Fixed core of a drone's outrunner motor. Heights are above the housing roof that it stands on.

- The stator, bore 32, has a 15 mm core that is bonded on. Its winding heads, 42 across inside, hang 2 mm below the core and must clear the roof by 2.
- Two bearings, 6 x 19 x 6, carry the rotor's shaft, with a 6 mm spacer ring between their outer rings.
- The rotor closes over the top: everything must stay below 20.5. In the middle its boss, 10.4 across, comes down to 19.
- Four M3 x 8 screws come up through the 2 mm roof on a 13 mm radius, at 45 degrees to the arm. The roof's hole for the shaft is 16 across.
- The rotor pulls upward with 91 N, which reaches the bearings from below, and the stator reacts up to 3 N m.
- Up to 5,670 rpm; wet, with farm chemicals.
- 7,200 a year.

Stator and bearings must be concentric, or the magnet gap varies. I turn the part from 6061 bar and bore both bearing seats as one straight 18.99 mm bore, so the bearings can't be out of line. The post must be turned in the same chucking as the bore, or the stator can still sit off their axis.

The bore is open below and ends at a 1.5 mm lip on top. The rotor's 91 N pulls the bearing stack up against this lip. A push down, as in a hard landing, ends on the roof, whose 16 mm hole is smaller than the 19 mm outer ring. So the base needs no retaining ring.

Outside, a 31.96 mm post fits the stator's bore with room for adhesive. A flange 37 mm across and 4 high carries the core, which keeps the winding heads 2 mm off the roof. The post ends at 19.5, just above the core and 1 mm under the limit. The rotor's boss dips 0.5 mm into the lip's 16 mm bore, with 2.8 mm clear all round.

The post's wall is 6.5 mm, enough for four M3 threads, 7 deep, at 13 mm radius. At 3 N m each screw shares 3,000/(4 x 13) = 58 N, which friction under the flange holds.

CAD program (build123d, mm):

```python
"""Motor base. Z = 0 is the arm's axis; the housing roof lies at z = 12."""

import math
from build123d import *

POD_TOP = 12
BASE_D, BASE_SCREW_R, BASE_TOP = 32, 13, 31.5
BEARING = (6, 19, 6)  # 626
BEARING_Z = (12, 24)
STATOR_Z = (16, 31)


def sin(angle):
    return math.sin(math.radians(angle))


def cos(angle):
    return math.cos(math.radians(angle))


def turned(profile, axis=Axis.Z):
    """A profile of (radius, place along the axis), revolved about Z or X."""
    points = [(r, 0, h) if axis == Axis.Z else (h, 0, r) for r, h in profile]
    return Solid.revolve(Face(Wire.make_polygon(points)), 360, axis)


def polar(radius, angle):
    return radius * cos(angle), radius * sin(angle)


def at(place, way=(0, 0, 1), x=None):
    """The place of a piece whose z points that way."""
    return Plane(place, x_dir=x, z_dir=way).location


def hole(place, along, d, depth, **more):
    """A drilled hole; more: tap and tap_depth, pitch, ream, countersink."""
    return {"at": tuple(place), "along": tuple(along), "d": d, "depth": depth, **more}


def tapped(place, along, size, depth, through=False):
    pitch = {3: 0.5, 4: 0.7, 5: 0.8}[size]
    return hole(place, along, round(size - pitch, 1), depth + (5 if through else 4) * pitch + 1, tap=size, tap_depth=depth + 2.5 * pitch * through)


def drilled(holes):
    """What the drills take out; a thread stands at its major diameter."""
    cuts = []
    for h in holes:
        r, depth = h.get("ream", h["d"]) / 2, h["depth"]
        profile = [(0, -1), (r, -1), (r, depth - 0.6 * r), (0, depth)]
        if "tap" in h:
            profile[1:2] = [(h["tap"] / 2, -1), (h["tap"] / 2, h["tap_depth"]), (r, h["tap_depth"])]
        if "countersink" in h:
            profile[1:2] = [(h["countersink"] / 2, -1), (h["countersink"] / 2, 0), (r, h["countersink"] / 2 - r)]
        cuts.append(turned(profile).moved(at(h["at"], h["along"])))
    return cuts


def base_screws():
    return [polar(BASE_SCREW_R, a) for a in (45, 135, 225, 315)]


def base_outside():
    return [(BASE_D / 2 + 2.5, POD_TOP), (BASE_D / 2 + 2.5, STATOR_Z[0]), (BASE_D / 2 - 0.02, STATOR_Z[0]), (BASE_D / 2 - 0.02, BASE_TOP - 0.5), (BASE_D / 2 - 0.52, BASE_TOP)]


def base_inside():
    seat, lip = BEARING[1] / 2 - 0.005, BEARING_Z[1] + BEARING[2]  # N7
    return [(seat - 1.5, BASE_TOP), (seat - 1.5, lip), (seat, lip), (seat, POD_TOP + 0.4), (seat + 0.4, POD_TOP)]


def base_holes():
    return [tapped((*spot, POD_TOP), (0, 0, 1), 3, 7) for spot in base_screws()]


with BuildPart() as base:
    add(turned([*base_outside(), *base_inside()]))
    add(drilled(base_holes()), mode=Mode.SUBTRACT)

result = base.part
```
